Needed, 1,500 times a year: the fixed 60-tooth internal gear (module 0.4, 20°, shift −0.3) for the first planetary stage of a robot joint, which holds 3 N m at peak and gets as warm as 80 °C. It sits in an aluminium hub with a 27.00 mm bore and a wall only 1.5 mm thick, on a thrust washer whose front face is the datum; three 24-tooth planets, 4 mm wide on a 7.2 mm orbit, float between 0 and 4.4 mm ahead of it, and a carrier 21 mm across turns from 4.4 mm onward. Round the hub's mouth, three scallops of 4.05 mm are centred at radius 12.5 mm and at 0°, 120° and 240°, with floors at 3.7 mm.

With a 1.5 mm hub wall outside and about 1.1 mm of steel behind the teeth, a press fit would distort both. The gear is bonded instead: its outside is 26.95 mm, which leaves a 0.05 mm glue line on the diameter.

Three ears, 4 mm across and 1.2 mm thick, sit in the hub's scallops. Should the bond let go, they hold 3 / (3 × 0.0125) = 80 N each. They stay 0.1 mm off the scallops' floors, so the gear seats on the thrust washer and clamps it.

A width of 5 mm covers the planets wherever they float. The 23.2 mm tooth bore leaves 1.1 mm round the carrier.

The blank is turned from 42CrMo4 with a collar, which is milled down to the ears. The teeth are then broached right through.

CAD program (build123d, mm):

```python
"""Input ring gear. z = 0 is its front face, with the ears; z runs back to the thrust washer's front face, at z = 5."""

import math
from build123d import *

COVER_H = 5.7
LEAD_IN = 0.3
EDGE = 0.2
GAP = 0.1  # between faces that must not meet
BOND = 0.05  # glue line, on the diameter
LOBE_BLEND = 1.6
RING_TEETH = 60
PLANETS = 3
PRESSURE_ANGLE = 20
SHIFT = 0.3  # plus on the suns, minus on planets and rings
RING_ADDENDUM = 0.7  # modules; shortened to clear the planets' roots
IN_MODULE, OUT_MODULE = 0.4, 0.6
THINNING = {IN_MODULE: 0.015, OUT_MODULE: 0.01}  # off every tooth; with the planets' play on their pins, 14 arcmin at the output
IN_RING_D = 27
IN_RING_W = 5
EAR_D, EAR_R, EAR_T = 4, 12.5, 1.2  # three ears key the bonded input ring
Z_REAR = 43
Z_TOP = Z_REAR + COVER_H


def polar(radius, degrees):
    return radius * math.cos(math.radians(degrees)), radius * math.sin(math.radians(degrees))


def ring_bore(module):
    return module * (RING_TEETH - 2 * (SHIFT + RING_ADDENDUM))


OVER_EARS = 2 * EAR_R + EAR_D + 0.5
INPUT_RING = [
    (ring_bore(IN_MODULE), 0, EDGE), (OVER_EARS, 0), (OVER_EARS, EAR_T), (IN_RING_D - BOND, EAR_T),
    (IN_RING_D - BOND, IN_RING_W, LEAD_IN), (ring_bore(IN_MODULE), IN_RING_W, EDGE)]


def corners(contour):
    """A contour's (radius, z) points, with its chamfers cut."""
    points = [Vector(d / 2, z) for d, z, *_ in contour]
    out = []
    for k, (here, corner) in enumerate(zip(points, contour)):
        chamfered = len(corner) > 2 and corner[2]
        out += [here + (other - here).normalized() * corner[2] for other in (points[k - 1], points[(k + 1) % len(points)])] if chamfered else [here]
    return [(p.X, p.Y) for p in out]


def half_section(contour):
    with BuildSketch(Plane.XZ) as section:
        with BuildLine():
            Polyline(corners(contour), close=True)
        make_face()
    return section.sketch


def flank(module, teeth, shift, thinning, r0, r1):
    """(radius, degrees from the tooth's middle) along an involute."""
    alpha = math.radians(PRESSURE_ANGLE)
    base = module * teeth / 2 * math.cos(alpha)
    at_base = (math.pi / 2 + 2 * shift * math.tan(alpha) - thinning / module) / teeth + math.tan(alpha) - alpha
    first, last = (math.sqrt(max((r / base) ** 2 - 1, 0)) for r in (r0, r1))
    rolls = [math.sqrt(first ** 2 + (last ** 2 - first ** 2) * (k / 5) ** 1.5) for k in range(6)]
    return [(base * math.hypot(1, roll), math.degrees(at_base - roll + math.atan(roll))) for roll in rolls]


def broached(module, teeth, shift, thinning, minor, major, first):
    """The hole of an inner gear or spline, with a tooth space at the angle first."""
    side = flank(module, teeth, shift, thinning, minor / 2, major / 2)
    with BuildSketch() as hole:
        with BuildLine():
            for k in range(teeth):
                middle, pitch = first + k * 360 / teeth, 360 / teeth
                rising, falling = ([polar(r, middle + way * a) for r, a in side] for way in (-1, 1))
                Spline(rising)
                ThreePointArc(rising[-1], polar(major / 2, middle), falling[-1])
                Spline(falling)
                ThreePointArc(falling[0], polar(minor / 2, middle + pitch / 2), polar(minor / 2, middle + pitch - side[0][1]))
        make_face()
    return hole.sketch


def ring_teeth(module):
    return broached(module, RING_TEETH, -SHIFT, -THINNING[module], ring_bore(module) - 0.02, module * (RING_TEETH + 2.5 - 2 * SHIFT), 180 / RING_TEETH)


def keyed(diameter, lobe_d, lobe_r, angles):
    """A round spigot or seat with lobes blended into it."""
    with BuildSketch() as outline:
        Circle(diameter / 2)
        with Locations([Rot(0, 0, a) * Pos(lobe_r, 0) for a in angles]):
            Circle(lobe_d / 2)
        fillet(outline.vertices().filter_by(lambda v: math.hypot(v.X, v.Y) < diameter / 2 + GAP), LOBE_BLEND)
    return outline.sketch


def ring_ears():
    return keyed(IN_RING_D - BOND, EAR_D, EAR_R, PLANET_ANGLES)


PLANET_ANGLES = [k * 360 / PLANETS for k in range(PLANETS)]

with BuildPart() as ring:
    revolve(half_section(INPUT_RING), Axis.Z)
    extrude(ring_teeth(IN_MODULE), amount=Z_TOP, both=True, mode=Mode.SUBTRACT)
    with BuildSketch():
        Circle(OVER_EARS)
        add(ring_ears(), mode=Mode.SUBTRACT)
    extrude(amount=EAR_T, mode=Mode.SUBTRACT)

result = ring.part
```
